Two of these walls form the long sides of a patrol robot's chassis box, 80 a year in all. Taking the outer face, lower edge and mid-length as datum, an aluminium floor meets the inner face 2 mm up, a deck rests 198 mm up and is screwed down from above with M5 at 12.2 mm outboard, y ±55 and ±242, and U-shaped end plates, 620.2 mm apart inside with 2.5 mm inner corner radii, lap over the outer face and take M5 screws at y ±296, 25 and 155 mm up. An aluminium suspension bracket is welded to the outer face between y ±66 and brings 131 N·m of tipping moment from bumps under two wheels, the space inboard belongs to a sliding battery, and the surroundings are wet and dusty.

A battery slides along the inner face, so the flange has to point outward. I use 2.28 mm 5052-H32, which bends without cracking and welds to floor and bracket. It is laser-cut and bent once, into a wall 198 mm high with a flange that reaches 22 mm outboard under the deck.

The bracket's 131 N·m leaves as a pair of forces in floor and deck, about 194 mm apart: 131 / 0.194 = 675 N each. Both act in the plane of a sheet, so the thin wall isn't bent by them.

The wall is 615 mm long. That leaves 2.6 mm at each end, enough to clear the end plates' 2.5 mm corner radius. All M5 screws go into clinch nuts in 6.4 mm holes, since the sheet is too thin to tap. The holes are symmetric about mid-length, so one piece turned half round serves the other side.

CAD program (CadQuery, mm):

```python
"""Chassis side. Its outer face lies at x = 77.8 and looks toward +x; its lower edge lies at z = 100, its mid-length at y = 0."""

import cadquery as cq

THIN = 1.9
MEDIUM = 2.28
CLINCH_HOLE = 6.4  # M5 self-clinching nut
BOX_W, BOX_L, BOX_Z, DECK_Z = 160, 624, 100, 298
LAP = 0.3  # play under each flange of the end plates; two coats of powder take half of it
SIDE_X = BOX_W / 2 - THIN - LAP  # outer face of a chassis side
SIDE_L = BOX_L - 9
SIDE_FLANGE = 22
BEND_R = 2.5
END_SCREW_Y = BOX_L / 2 - 16
END_SCREW_Z = (125, 255)
DECK_SCREWS = [(90, y) for y in (-242, -55, 55, 242)]

END_SCREWS = [(y, z) for y in (-END_SCREW_Y, END_SCREW_Y) for z in END_SCREW_Z]

side = (
    cq.Workplane("XZ")
    .moveTo(SIDE_X, BOX_Z)
    .lineTo(SIDE_X, DECK_Z - MEDIUM - BEND_R)
    .tangentArcPoint((SIDE_X + BEND_R, DECK_Z - MEDIUM), relative=False)
    .lineTo(SIDE_X + SIDE_FLANGE, DECK_Z - MEDIUM)
    .lineTo(SIDE_X + SIDE_FLANGE, DECK_Z)
    .lineTo(SIDE_X + BEND_R, DECK_Z)
    .tangentArcPoint((SIDE_X - MEDIUM, DECK_Z - MEDIUM - BEND_R), relative=False)
    .lineTo(SIDE_X - MEDIUM, BOX_Z)
    .close()
    .extrude(SIDE_L / 2, both=True)
)
side = (
    side.copyWorkplane(cq.Workplane("YZ", origin=(SIDE_X, 0, 0)))
    .pushPoints(END_SCREWS)
    .hole(CLINCH_HOLE, MEDIUM)
)
side = (
    side.copyWorkplane(cq.Workplane("XY", origin=(0, 0, DECK_Z)))
    .pushPoints(DECK_SCREWS)
    .hole(CLINCH_HOLE, MEDIUM)
)

result = side
```
